Where the upper half of a subsea vehicle is bolted to its machinery deck, eight hollow aluminium posts need an end that can be undone. The posts are 100 × 100 or 100 × 130 mm outside and are welded on centrally; the deck below is 20 mm thick, with four 17.5 mm holes on a 156 mm square about the post's axis, and M16 × 40 screws come up through it. A snatch on the lifting point pulls one post up with 20 kN, and machinery close by leaves no room for a spanner above the deck. The yard needs 32 a year.

With no room for nuts on top, the foot itself has to hold the threads. It is a 20 mm plate of 5052 aluminium, which welds to the post. A 40 mm screw passes the 20 mm deck and fills the foot's full thickness, 1.25 diameters of thread, without standing out above.

The plate is 200 mm square with 20 mm corner radii. That leaves 22 mm from each screw's centre to the edge, and a ledge for the weld round either size of post, so one foot serves both.

Under 20 kN two screws pull with 10 kN, 28 mm outside the face of the narrower post. That bends the plate with 10,000 × 28 / (200 × 20² / 6) = 21 MPa.

It is laser-cut; the four holes are drilled and tapped only after the post is welded on, as welding heat would pull them off the deck's pattern.

CAD program (build123d, mm):

```python
"""Post foot."""

from collections import defaultdict, namedtuple
from math import radians, tan
from build123d import *

DOWN = (0, 0, -1)
SIDES = (-1, 1)
FOOT = 200
FOOT_T = 20
FOOT_BOLT = 78
COARSE = {3: 0.5, 4: 0.7, 5: 0.8, 6: 1, 8: 1.25, 10: 1.5, 12: 1.75, 16: 2, 20: 2.5}
SEAT_ANGLE = 15
Bore = namedtuple("Bore", "at along d depth thread pitch thread_depth sink reamed spot spot_depth seat", defaults=(0, 0, 0, 0, False, 0, 0, None))


def tapped(points, size, depth, along=DOWN, pitch=None):
    """Threads of that depth, drilled two pitches deeper."""
    pitch = pitch or COARSE[size]
    return [Bore(tuple(p), tuple(along), round((size - pitch) * 20) / 20, depth + 2 * pitch, size, pitch, depth) for p in points]


def through_tapped(points, size, thickness, along=DOWN, pitch=None):
    return tapped(points, size, thickness + 2 * (pitch or COARSE[size]), along, pitch)


def level(points, z):
    return [(x, y, z) for x, y in points]


def mirrored(x, y):
    return [(sx * x, sy * y) for sx in SIDES for sy in SIDES]


def drill(holes):
    """Cuts holes into the part that is being built; like holes are one feature."""
    alike = defaultdict(list)
    for hole in holes:
        alike[hole._replace(at=None)].append(Plane(hole.at, z_dir=hole.along))
    for hole, places in alike.items():
        r, major = hole.d / 2, max(hole.thread, hole.d) / 2
        mouth = [(hole.sink / 2, 0), (major, hole.sink / 2 - major)] if hole.sink else [(major, 0)]
        if hole.seat:
            wide, deep = hole.seat
            narrow = wide / 2 - deep * tan(radians(SEAT_ANGLE))
            mouth = [(wide / 2, 0), (narrow, deep), (major, deep + narrow - major)]
        above = [(hole.spot / 2, -hole.spot_depth - 2), (hole.spot / 2, 0)] if hole.spot else [(mouth[0][0], -1)]
        thread = [(major, hole.thread_depth), (r, hole.thread_depth)] if hole.thread else []
        with BuildPart(mode=Mode.PRIVATE) as tool:
            turned([(0, above[0][1]), *above, *mouth, *thread, (r, hole.depth), (0, hole.depth + 0.6 * r)])
        with Locations(*places):
            add(tool.part, mode=Mode.SUBTRACT)


def turned(profile, mode=Mode.ADD):
    """Revolves a half section of (radius, z) points about z."""
    with BuildSketch(Plane.XZ, mode=Mode.PRIVATE) as half:
        Polygon(*profile, align=None)
    revolve(half.sketch, Axis.Z, mode=mode)


POST_FOOT_HOLES = through_tapped(level(mirrored(FOOT_BOLT, FOOT_BOLT), FOOT_T), 16, FOOT_T)

with BuildPart() as foot:
    with BuildSketch():
        RectangleRounded(FOOT, FOOT, 20)
    extrude(amount=FOOT_T)
    drill(POST_FOOT_HOLES)

result = foot.part
```
